Grout drips onto the cooling fins of our work lamps and bakes on. Please design a cover for them; there are two lamps on each machine, so 120 covers a year.

Measure from the lamp's centre, y rearward and z up. The lamp is 105 wide and its top is at z 27. The lens faces forward at y -19, and the fins stand between y 0 and 19. Below and behind lies the hood's slope, 2 mm sheet steel, whose outer face passes z -42 under the centre and rises rearward at 30.4 degrees.

The lamp is fitted after the hood is finished. It comes in from the front, and its 11 mm stud drops into the slope square to the sheet, so it needs 11.5 mm of lift in that direction. Don't shade the lens. The only load is spray and the odd knock.

A flat roof does this, so I use a plain plate of 2 mm DC01, laser-cut and welded to the hood's slope along its rear edge. No bend is needed, because the slope itself closes the space behind the lamp.

The height comes from fitting the lamp. Lifting it 11.5 mm square to a 30.4 degree slope raises it 9.9 mm, so the underside lies 11 above the lamp's top. At that height the plate meets the slope 137 behind the lamp's centre. It starts 2 ahead of the centre, which covers the fins and leaves the lens 17 mm clear in front. That makes it 139 long. It is 113 wide, 4 more than the lamp on each side, so that drips fall past the fins.

CAD program (build123d, mm):

```python
"""Lamp visor, drawn as seen from the machine's left: x points rearward and y up, from the machine's origin.
The lamp's centre lies at x -234, y 889, which is 20 ahead of LAMP_Y."""

import math
from functools import cache
from build123d import *

SKIN, SKIN_BEND = 2, 3
HOOD_BROW = (-20, 970)
HOOD_CHIN = (-310, 800)
HOOD_SLOPE = math.atan2(HOOD_BROW[1] - HOOD_CHIN[1], HOOD_BROW[0] - HOOD_CHIN[0])
LAMP_W = 105
LAMP_H = 54
LAMP_Y = -214
LAMP_Z = 889


def rounded_face(points, radii):
    face = Face(Wire.make_polygon(points))
    for point, radius in zip(points, radii):
        if radius:
            face = face.fillet_2d(radius, [face.vertices().sort_by_distance(point)[0]])
    return face


def outline(*corners, mode=Mode.ADD):
    """Draws a closed outline in the open sketch; a third number rounds that corner."""
    if sum(a[0] * b[1] - a[1] * b[0] for a, b in zip(corners, corners[1:] + corners[:1])) < 0:
        corners = corners[::-1]
    add(rounded_face([Vector(*c[:2]) for c in corners], [c[2] if len(c) > 2 else 0 for c in corners]), mode=mode)


def bent(corners, thick, radius):
    """Draws the section of a folded sheet; the metal lies to the left of the line through the corners."""
    points = [Vector(*c) for c in corners]
    ways = [(b - a).normalized() for a, b in zip(points, points[1:])]
    near, far = [], []
    for point, before, after in zip(points, ways[:1] + ways, ways + ways[-1:]):
        turn = before.cross(after).Z
        across = Vector(0, 0, 1).cross(before + after) * (thick / (1 + before.dot(after)))
        radii = (0, 0) if abs(turn) < 1e-9 else (radius + thick, radius) if turn > 0 else (radius, radius + thick)
        near.append((point.X, point.Y, radii[0]))
        far.append((point.X + across.X, point.Y + across.Y, radii[1]))
    outline(*near, *far[::-1])


def slope_y(z):
    return HOOD_BROW[0] - (HOOD_BROW[1] - z) / math.tan(HOOD_SLOPE)


@cache
def make_lamp_visor():
    top = LAMP_Z + LAMP_H / 2 + 11
    with BuildPart() as visor:
        with BuildSketch():
            bent([(LAMP_Y - 22, top), (slope_y(top) - 4, top)], SKIN, SKIN_BEND)
        extrude(amount=LAMP_W / 2 + 4, both=True)
    return visor.part


result = make_lamp_visor()
```
